Our voltage regulator is a ring core wound with 220 turns of 2.12 mm wire, and graphite brushes run on the bared turns on top. Design the insulating form that covers one end of the core; two face each other on each ring. Datum: ring axis and the core's middle plane.

- Core: 238 mm outside, 142 inside, either up to 1 mm off; 80 high, but 1 mm lower at each end within 1 mm of its inner and outer edges.
- Turns: evenly spaced over 330 degrees. From radius 85 to 122.5 they lie in one layer, lapped to a flat track at z = 48.
- Inside radius 78 they lie two deep, 4.5 mm thick, with their top at z = 47. A pad presses there with 1.7 kN, between radii 69 and 77.
- Bore: a 124 mm spigot must still enter the wound ring.

Turns and core differ by up to 277 V. The oil reaches 85 °C. We need 1,200 a year.

Brushes need turns at one height and one pitch, so the form has a groove for each turn: 220 V-grooves, 1.8 mm wide and 0.6 deep, 1.5 degrees apart. At 1,200 a year a mould is easier to justify than cutting them. The material is flame-retardant PBT with 30% glass.

At radius 85 the pitch is 2.23 mm, just enough for 2.12 mm wire. Further in, the turns must lie two deep, so the surface drops 4 mm on a ramp between radii 85 and 78.

The hollow clears the core by 1 mm all round, which takes up its tolerance. The form bears only on the core's end face, by the land under the pad and two ribs under the track. The land sees 1,700 N on about 3,300 mm², or 0.5 MPa. The skirts stop 1 mm short of the middle plane, so the two forms can't meet first.

Walls are 2.4 to 3 mm, grooves included. Skirts have 0.4 mm of draft, and the grooves face the mould's opening. Two ribs beside the 30 degree gap hold the first and last turns.

The part in CadQuery (millimetres):

```python
"""End form. A groove for each turn keeps the track at one pitch and one height."""

import cadquery as cq

RING_TURNS = 220
RING_OD, RING_ID, RING_H, RING_EDGE = 238, 142, 80, 1
FORM_PLAY = 1  # round the core, inside and outside, and short of its middle plane
FORM_OD, FORM_ID = RING_OD + 2 * FORM_PLAY, RING_ID - 2 * FORM_PLAY  # of the hollow
FORM_T = 3
FORM_DRAFT = 0.4
WIRE_IN = 4.5
WOUND_ARC = 330
FORM_LAND, FORM_TRACK, FORM_BEVEL, TURN_GROOVE = 2.5, 6.5, 2, (1.8, 0.6)  # land and track are heights over the core
FORM_RIB_R, FORM_RIB_W, TURN_PITCH = (114, 99), 2, WOUND_ARC / RING_TURNS
TRACK_RISE = 1
TRACK_RAMP = (78, 85)
LAND_H = RING_H + 2 * (FORM_LAND + WIRE_IN)


def outline(*points):
    """A sketch through corners (u, v), or (u, v, radius) where rounded."""
    corners = [p[:2] for p in points]
    sketch = cq.Sketch().polygon(corners + corners[:1])
    for u, v, radius in [p for p in points if len(p) == 3]:
        sketch = sketch.vertices(cq.selectors.NearestToPointSelector((u, v, 0))).fillet(radius).reset()
    return sketch


def crown(inner, land, track, inner_round):
    """Across the ring's end: a land for the clamp, then a ramp up to the track."""
    return [(inner, land, inner_round), (TRACK_RAMP[0], land), (TRACK_RAMP[1], track)]


def end_form_skin():
    """Outside of an end form, from its inner lip over the top; the grooves run out on a bevel."""
    inner, outer, top = FORM_ID / 2 - FORM_T, FORM_OD / 2 + FORM_T, RING_H / 2
    edge, track = outer - FORM_DRAFT, top + FORM_TRACK
    return [(inner, FORM_PLAY), *crown(inner + FORM_DRAFT, top + FORM_LAND, track, 2), (edge - FORM_BEVEL, track), (edge, track - FORM_BEVEL, FORM_T), (outer, FORM_PLAY)]


def end_form_hollow():
    """Inside of an end form. It bears on the core's face alone: by its land, and by two ribs under the track."""
    inner, outer, top = FORM_ID / 2, FORM_OD / 2, RING_H / 2
    roof, ribs = top + FORM_TRACK - FORM_T, []
    for near in FORM_RIB_R:
        far = near + FORM_RIB_W
        ribs += [(far + 1.5, roof), (far + FORM_DRAFT, roof - 1), (far, top), (near, top), (near - FORM_DRAFT, roof - 1), (near - 1.5, roof)]
    return [(outer + FORM_DRAFT, FORM_PLAY), (outer, roof, 1.5), *ribs,
            (TRACK_RAMP[1], roof), (TRACK_RAMP[0] + 1, top), (inner, top, RING_EDGE), (inner - FORM_DRAFT, FORM_PLAY)]


def end_ribs(low, high):
    """The two ribs that the first and the last turn lie against."""
    start, end = TRACK_RAMP[1] + 1, FORM_OD / 2 - 1
    return [
        cq.Workplane("XY", origin=((start + end) / 2, side * FORM_RIB_W / 2, low))
        .box(end - start, FORM_RIB_W, high - low, centered=(True, True, False))
        .rotate((0, 0, 0), (0, 0, 1), side * WOUND_ARC / 2)
        for side in (-1, 1)
    ]


top, (wide, deep) = RING_H / 2 + FORM_TRACK, TURN_GROOVE
groove = (
    cq.Workplane("YZ", origin=(TRACK_RAMP[0], 0, 0))
    .polyline([(0, top - deep), (wide, top + deep), (-wide, top + deep)])
    .close()
    .extrude(FORM_OD / 2 + FORM_T - TRACK_RAMP[0])
    .val()
)
grooves = (
    cq.Workplane("XY")
    .polarArray(0, (TURN_PITCH - WOUND_ARC) / 2, TURN_PITCH, RING_TURNS, fill=False)
    .eachpoint(lambda loc: groove.moved(loc))
)

form = (
    cq.Workplane("XZ")
    .placeSketch(outline(*end_form_skin(), *end_form_hollow()))
    .revolve(360, (0, 0, 0), (0, 1, 0))
    .cut(grooves)
)
for rib in end_ribs(top, LAND_H / 2 + TRACK_RISE):
    form = form.union(rib)

result = form
```
